Please design the shaft on which a harvester's saw arm rolls about its own length. It must turn freely, carry the arm and keep it from pulling out.

Positions are along the arm from the shoulder axis:
- 35 mm: teeth of the shoulder's wheel, which you must not touch
- 42.5 to 82.5 mm: two sintered bushes, 12 mm bore, in a 15 mm hole that is open toward the shoulder; the shaft goes in from there
- 86 to 111 mm: the roll's worm wheel, 12 mm bore, held by a hardened 4 mm pin at 91.5 mm that also serves as the end stop
- 112 to 142 mm: the arm's plug, 12 mm bore, held by a 4 mm pin at 127 mm

Seen from the shoulder, the arm's pin stands 30° anticlockwise from the worm wheel's. At the worm wheel the shaft carries 9 N m of bending, and the drive gives at most 5.6 N m. There are no seals, and it works outdoors. Ten a year.

With no seals, the shaft has to resist rust by itself, so I turn it from stainless 303, which also machines easily.

It is 103 mm long. The running diameter is 11.95 mm, for play in the 12 mm bushes. At the shoulder end a head 14.6 mm across and 3.4 mm thick passes through the 15 mm hole and then lies 0.1 mm behind the bushes. The arm cannot pull out, and no clip is needed. The head starts at 39 mm, 4 mm clear of the shoulder's wheel.

The first cross hole is the weak section. There 73 mm³ is left against bending, so 9 N m makes 123 MPa, below the steel's yield of 200 MPa or more. The drive's 5.6 N m puts 470 N on each side of a pin.

That first hole is reamed to 3.97 mm, so that it grips the hardened stop pin. The second is 4 mm, turned 30° anticlockwise from it as seen from the head. The other way round, the end stop would be 60° out.

The model, in build123d:

```python
"""Roll shaft. Along z. Its head lies behind the bushes and keeps the arm in."""

from math import asin, atan2, cos, degrees, hypot, radians, sin
from build123d import *

LEAD_IN = 0.5
RUNNING = 0.05
TUBE = 25
AXLE_D = 12
WORM_FLOAT = 0.1
SMALL_W = 14
GEAR_HUB_L = 11
CROSS_PIN = 4
GEAR_PIN_Z = (SMALL_W + GEAR_HUB_L) / 2
ROLL_END = 90
ROLL_STOP_R = 22
ROLL_STOP_HOLE = 3.97  # a 5/32 inch reamer: tight on the hardened pin
ROLL_X = 104
ROLL_BUSH_X = (42.5, 62.5)
ROLL_SHAFT_X, ROLL_HEAD_D, ROLL_PIN_X = (39, 142), 14.6, 127


def polar(r, angle):
    return r * cos(radians(angle)), r * sin(radians(angle))


def half_section(points):
    """The (radius, z) section of a piece that is turned about z."""
    return Face(Wire.make_polygon([(r, 0, z) for r, z in points]))


def stepped(start, *steps, bore=0):
    """The (radius, z) points of a shaft from z = start through steps of (diameter, end), with a lead-in at both ends."""
    points, z = [], start
    for d, end in steps:
        points += [(d / 2, z), (d / 2, end)]
        z = end
    (r0, z0), (r1, z1) = points[0], points[-1]
    return [(bore / 2, z0), (r0 - LEAD_IN, z0), (r0, z0 + LEAD_IN), *points[1:-1], (r1, z1 - LEAD_IN), (r1 - LEAD_IN, z1), (bore / 2, z1)]


def hole(d, depth, at, along=(0, 0, -1), point=False):
    """Drills the piece that is being built; a blind hole ends in the drill's point."""
    plane = Plane(at, z_dir=along)
    add(Solid.make_cylinder(d / 2, depth, plane), mode=Mode.SUBTRACT)
    if point:
        add(Solid.make_cone(d / 2, 0, 0.3 * d, plane.offset(depth)), mode=Mode.SUBTRACT)


ROLL_STOP_TIP = ROLL_STOP_R - CROSS_PIN / 10
ROLL_CLOCK = degrees(asin(TUBE / 2 / hypot(ROLL_STOP_TIP, CROSS_PIN / 2)) - atan2(CROSS_PIN / 2, ROLL_STOP_TIP)) + 90 - ROLL_END
ROLL_PROFILE = stepped(ROLL_SHAFT_X[0], (ROLL_HEAD_D, ROLL_BUSH_X[0] - WORM_FLOAT), (AXLE_D - RUNNING, ROLL_SHAFT_X[1]))

with BuildPart() as p:
    revolve(half_section(ROLL_PROFILE), Axis.Z)
    for d, z, a in ((ROLL_STOP_HOLE, ROLL_X - GEAR_PIN_Z, 90 + ROLL_CLOCK), (CROSS_PIN, ROLL_PIN_X, 90)):
        hole(d, AXLE_D, (*polar(AXLE_D / 2, a), z), polar(-1, a))

result = p.part
```
